A small flying robot stands on shells that flank the fan in each foot, two facing each other per foot, so 80 are needed a year. With the datum on the fan's vertical axis, level with the lower screws (x toward the shell, y along the foot, z up), the fan's duct is 38.9 mm across and reaches from z -2.4 to 30. It offers mounting faces at y ±24 with 2 mm screws at x 13.7, z 0 and 21.5. A frame 14 mm wide runs over the middle of the foot, x ±7. Above z 24.5 its heel reaches out to x 20.9 behind one of the two shells, and starts 25.3 mm from the axis along y. The ground is at z -27, the fan blows down through a 36.5 mm bore, and a hard landing can put the robot's whole 7.4 N on one shell.

Air must leave under the fan, so the shell touches the ground only along its outer edge: a sole 4 mm wide and 50 mm long. Further in, its end walls slope up and leave the space below the duct open.

At four per robot each gram counts four times. The piece is an ABS filament print with 1 mm end walls and an outer wall of about 0.9 mm, open above and toward the duct. An inward rim at the bottom stiffens the sole, where the landing load arrives. It prints standing on one end, so that the outer wall and the sole grow upright; supports hold up the far end.

The end walls lap over the duct's faces and take two screws each. They stop at x 7.3, which leaves 0.3 mm to the frame. The screws are symmetrical front to back, so one shape, turned round, serves both sides of both feet.

The model, in build123d:

```python
"""Foot shell."""

from functools import cache
from build123d import *

X = Vector(1, 0, 0)
Y = Vector(0, 1, 0)
CUT = Mode.SUBTRACT
HERE = Location()
FAR = 200  # past every face of a piece


def seat(origin, z, x=None):
    """A place: z is the way that a screw's head faces."""
    return Plane(origin=origin, z_dir=z, x_dir=x or (Y if abs(z.X) > 0.9 else X - z * z.X)).location


def both(half):
    return (-half, half)


CLEAR = 2.2
FOOT_HALF_Y = 25
SHELL_WALL = 1
SOLE = -27
FOOT_COLUMN = 13.7
FOOT_ROWS = (0, 21.5)
SHELL_FRONT = [(7.3, 27.5), (15.5, 29, 2), (27.5, 23.5), (25, SOLE), (21, SOLE), (21, -20.5), (7.3, -7.5)]
SHELL_ROOM = [(0, 40), (27.4, 40), (26.6, 23.5), (24.3, SOLE + 3), (21, SOLE + 1.4), (21, SOLE), (0, SOLE)]  # a rim stiffens the sole
SHELL_DIP = [(-22, 32), (-22, 23.5), (-12, 19.5), (12, 19.5), (22, 23.5), (22, 32)]
FOOT_SCREWS = {x: [seat((x * FOOT_COLUMN, s * FOOT_HALF_Y, z), Y * s) for s in (-1, 1) for z in FOOT_ROWS] for x in (-1, 0, 1)}


def across(axis, start, at):
    """The sketch plane across an axis, at start along it."""
    return Plane(at * {"x": Plane.YZ.offset(start), "y": Plane.XZ.offset(-start), "z": Plane.XY.offset(start)}[axis].location)


def prism(axis, outline, span, at=HERE, mode=Mode.ADD):
    """An outline of (u, v) or (u, v, corner radius), extruded along an axis."""
    plane = across(axis, max(span) if axis == "y" else min(span), at)
    with BuildSketch(plane) as sketch:
        with BuildLine():
            Polyline(*[p[:2] for p in outline], close=True)
        make_face()
        for u, v, radius in (p for p in outline if len(p) == 3):
            fillet(sketch.vertices().sort_by_distance((u, v, 0))[0], radius)
    extrude(sketch.sketch, amount=abs(span[1] - span[0]), dir=plane.z_dir, mode=mode)


def holes(places, d, start, end):
    """Holes down from each place, between two depths."""
    with Locations(*[p * Pos(0, 0, -(start + end) / 2) for p in places]):
        Cylinder(d / 2, end - start, mode=CUT)


def clearance(screws, grip):
    holes(screws, CLEAR, 0, grip)


@cache
def make_foot_shell():
    with BuildPart() as piece:
        prism("y", SHELL_FRONT, both(FOOT_HALF_Y))
        prism("y", SHELL_ROOM, both(FOOT_HALF_Y - SHELL_WALL), mode=CUT)
        prism("x", SHELL_DIP, (20, FAR), mode=CUT)
        clearance(FOOT_SCREWS[1], SHELL_WALL)
    return piece.part


result = make_foot_shell()
```
